A vending machine's door has a ledge that parts the food chamber from the machine room. Pane, shutter and rods pass it, and a strip on top must close the gaps. 200 a year.

x = 0 is the door's middle, y = 0 the cabinet's front face, z = 0 the ground; all in mm.

- Ledge: top face at z 526, from y −37.8 to −17.8, between frame faces at x ±298.8. It is cut out over x ±89, back to y −23.3, and for the rack over x ±8, back to y −21.5. The strip is glued to it.
- Pane: x ±295, rear face at y −38.8. The door's sheet lies 6 in front of that face.
- Shutter guides: |x| 71 to 88, back to y −32.2. Each has a groove for the shutter's edge, |x| 71 to 78.4, from the pane back to y −35.2.
- Shutter: x ±78, 3 thick, y −38.5 to −35.5. It comes down past the ledge and up again for every cup sold.
- Its rack: x ±6, y −35.5 to −25.5. A screw head on its rear passes the ledge too, and stands back to y −23.7. With the shutter down, the rack's top is 90 below the ledge.
- An 8 mm square rod that turns, at x 283, y −27.
- Three leads in an 8.8 circle at x −284, y −28.5.
- Damp, crumbs, food nearby.

The strip has to yield to a moving shutter thousands of times and lie next to food, which suits silicone sheet. At 1.5 mm it is laser-cut flat.

It fills the ledge from frame to frame and reaches the pane, 1 mm past the ledge's front edge. At each end an ear 3.5 mm wide reaches 6 mm further forward, between pane and frame, where 3.8 × 6 mm would otherwise always be open. Over the cut-out a lip 156 mm wide and 14 mm long hangs free, parted from the rest by 0.5 mm slits and notched through for the rack. It is as wide as the shutter: a lip of 141 mm, which ends at the guides' rear flanges, would leave a hole of 7.9 × 3.6 mm in each guide's empty groove. With the shutter up, the lip touches the pane and closes the gap on both sides of the rack.

When the shutter comes down it pushes the lip aside. From the lip's root to the shutter's rear face is 10.7 mm, so the lip curls by about 70° at its tip. Spread over its length, that strains the surface by 0.75 × 1.24 / 14 = 7%, little for silicone.

The fixed openings are close: 0.2 to 0.5 mm round the guides and beside the rack, and a 9.5 mm hole for the leads. The turning rod measures 11.3 mm over its corners and gets an 11.6 mm hole.

The strip can't close everything alone. It is drawn to suit four changes, which are asked of its neighbours' designers.

Guides: their rear flanges, |x| 71 to 78.4, are cut away from 12 mm below the strip to 12 mm above it, so that the lip can swing. One guide serves both sides, turned end for end, so it gets this cut toward both ends, 202.5 to 228 mm from its middle. The cut's edges are bevelled toward the groove, so that the shutter doesn't catch on them.

Shutter: it gets a tongue 12 mm wide in front of the rack, which ends 10 mm below the ledge's top when the shutter is up. Without it, 13 × 3.3 mm is open between rack and pane.

Rack: the notch leaves 2.5 mm behind it, of which the screw head takes 1.8, but only as it passes. So the rack becomes 12 mm deep instead of 10, back to y −23.5, with its screw heads sunk into it where they stand, and 0.5 mm is left. While the shutter is down, the notch would also stand open behind it, 13 × 12.5 mm. So the rack goes on upward by 100 mm, as a plain bar of the same section glued to the shutter, which ends 10 mm above the ledge's top when the shutter is down.

Sill: with the shutter up, this bar stands in the way of the sill under the waiting cup, whose front edge is at y −31.5, z 643. The sill gets a notch for it, 16 mm wide and back to y −21.

Until the guides are cut, the strip doesn't fit between them, and without the changes to shutter and rack, crumbs and drips reach the machine room. With all four, what stays open is the play of the moving parts, about 1 mm at most, at the rack's teeth and beside the curled lip.

The part in CadQuery (millimetres):

```python
"""Ledge wiper."""

import cadquery as cq

SKIN = 1.2
PANEL = 1.5
DOOR_HALF = 320
DOOR_FRONT = -46
DOOR_INNER = DOOR_FRONT + SKIN
PANE_T = 5
TAPE_T = 1
PANE_FRONT = DOOR_INNER + TAPE_T
PANE_BACK = PANE_FRONT + PANE_T
FRAME = (20, 30)
FRAME_X = DOOR_HALF - SKIN - FRAME[0]
LEDGE_Z = 526
LEDGE_LEAD_AT = (-284, -28.5)
WIPER_T, WIPER_LIP, WIPER_EAR = 1.5, (156, 14), 3.5  # the lip that overhangs the ledge and lies on the pane; the ears' width
LOCK_AT = (283, -27)
SHUTTER = (156, 207)
SHUTTER_T = 3
SHUTTER_Y = PANE_BACK + 0.3
RACK_Y = SHUTTER_Y + SHUTTER_T
RACK_MODULE = 1.5
RACK_PITCH_X = 4.5


def span(u0, u1, v0, v1):
    """A plate of the wiper's thickness on the ledge, from u0 to u1 in x and v0 to v1 in y."""
    return (
        cq.Workplane("XY", origin=((u0 + u1) / 2, (v0 + v1) / 2, LEDGE_Z))
        .rect(u1 - u0, v1 - v0)
        .extrude(WIPER_T)
    )


def rack_notch(play):
    return span(-6 - play, RACK_PITCH_X + RACK_MODULE + play, PANE_FRONT, RACK_Y + 12 + play)


def make_ledge_wiper():
    """Lies on the ledge and closes round pane, guides, rack, lock rod and leads. The shutter bends its middle lip aside."""
    w = SHUTTER[0] / 2
    lip = WIPER_LIP[0] / 2
    wiper = span(-FRAME_X, FRAME_X, PANE_BACK, DOOR_INNER + FRAME[1] - 2 * PANEL)

    # ears between pane and frame
    ear = span(FRAME_X - WIPER_EAR, FRAME_X, DOOR_INNER, PANE_BACK)
    wiper = wiper.union(ear).union(ear.mirror("YZ"))

    # room for the guides, and the slits that free the lip
    for reach, deep in ((w + 10.2, 6.8), (lip + 0.5, WIPER_LIP[1])):
        slot = span(lip, reach, PANE_FRONT, PANE_BACK + deep)
        wiper = wiper.cut(slot).cut(slot.mirror("YZ"))

    return (
        wiper.cut(rack_notch(0.5))
        .faces(">Z")
        .workplane(origin=(0, 0, 0))
        .pushPoints([LEDGE_LEAD_AT])
        .hole(9.5)
        .pushPoints([LOCK_AT])
        .hole(11.6)
    )


result = make_ledge_wiper()
```
